- Job: joins the bottom bracket of a step-through bicycle to its head tube. A second tube runs above it, from the seat tube to the head tube.
- Datum: the bracket's axis, with distances along this tube's centre line.
- At 0 mm it meets the bracket shell, a 41.3 mm round lying crosswise. The 28.6 mm seat tube rises from the same axis, at 67.4 degrees to this tube.
- At 622 mm its centre line crosses the axis of the 34.9 mm head tube, at 67.9 degrees. A socket of 28.75 mm bore stands on the head tube and ends 50 mm from that crossing.
- Load: about 2.6 kN of pull when a 100 kg rider stands on the pedals; bumps come on top.
- It lives outdoors in rain.
- 50,000 a year.

The socket settles the outside: stock 28.575 mm tube leaves 0.09 mm all round, a good gap for brazing. The tube can be straight, since nothing stands between its two ends.

In S355 steel with a 1.5 mm wall the section is 128 mm2, so 2.6 kN gives 20 MPa. The pull alone would allow less. The wall leaves margin for bumps, and metal for the welds at the bracket.

The tube is sawn 4 mm short of both axes. Hole cutters then shape the ends: 41.3 mm for the shell and 28.6 mm for the seat tube at the bottom, 34.9 mm for the head tube at the top. Each cut has its neighbour's own diameter and angle, so the edges lie close all round and the welds have no wide gaps to fill.

The model, in CadQuery:

```python
"""Lower tube."""

from math import atan2, cos, degrees, hypot, radians, sin
import cadquery as cq

WHEELBASE, BRACKET_X, BRACKET_DROP = 1185, 503, 64
SEAT_ANGLE, HEAD_ANGLE, RAKE, FORK_LENGTH = 68.5, 68, 80, 400
WALL = 1.5
HEAD_D = 34.925
MAIN_D = 28.575
LOWER_HEAD = 30  # where the down tube meets the head tube
SHELL_D = 41.275


def slant(angle):
    """The direction that leans from z toward x."""
    return cq.Vector(sin(radians(angle)), 0, cos(radians(angle)))


SEAT_RISE, HEAD_RISE = 180 - SEAT_ANGLE, 180 - HEAD_ANGLE

# From the bottom bracket to the lower tube's end on the head tube's axis
HEAD_TILT = radians(HEAD_RISE)
RUN = WHEELBASE - BRACKET_X - RAKE * sin(HEAD_TILT) + (FORK_LENGTH + LOWER_HEAD) * cos(HEAD_TILT)
CLIMB = BRACKET_DROP + RAKE * cos(HEAD_TILT) + (FORK_LENGTH + LOWER_HEAD) * sin(HEAD_TILT)
LOWER_RISE, LOWER_LENGTH = degrees(atan2(CLIMB, RUN)), hypot(RUN, CLIMB)

REACH = 52  # length of the mitre cutters
MITRE_START = 4  # the tube is sawn this far short of both axes, before the mitres are cut

shell_mitre = cq.Workplane("XZ").circle(SHELL_D / 2).extrude(REACH / 2, both=True)

seat_mitre = (
    cq.Workplane(cq.Plane(origin=(0, 0, 0), xDir=(0, 1, 0), normal=slant(LOWER_RISE - SEAT_RISE)))
    .workplane(offset=22 - REACH / 2)
    .circle(MAIN_D / 2)
    .extrude(REACH)
)

head_mitre = (
    cq.Workplane(cq.Plane(origin=(0, 0, LOWER_LENGTH), xDir=(0, 1, 0), normal=slant(LOWER_RISE - HEAD_RISE)))
    .circle(HEAD_D / 2)
    .extrude(REACH / 2, both=True)
)

result = (
    cq.Workplane("XY", origin=(0, 0, MITRE_START))
    .circle(MAIN_D / 2)
    .circle(MAIN_D / 2 - WALL)
    .extrude(LOWER_LENGTH - 2 * MITRE_START)
    .cut(shell_mitre)
    .cut(seat_mitre)
    .cut(head_mitre)
)
```
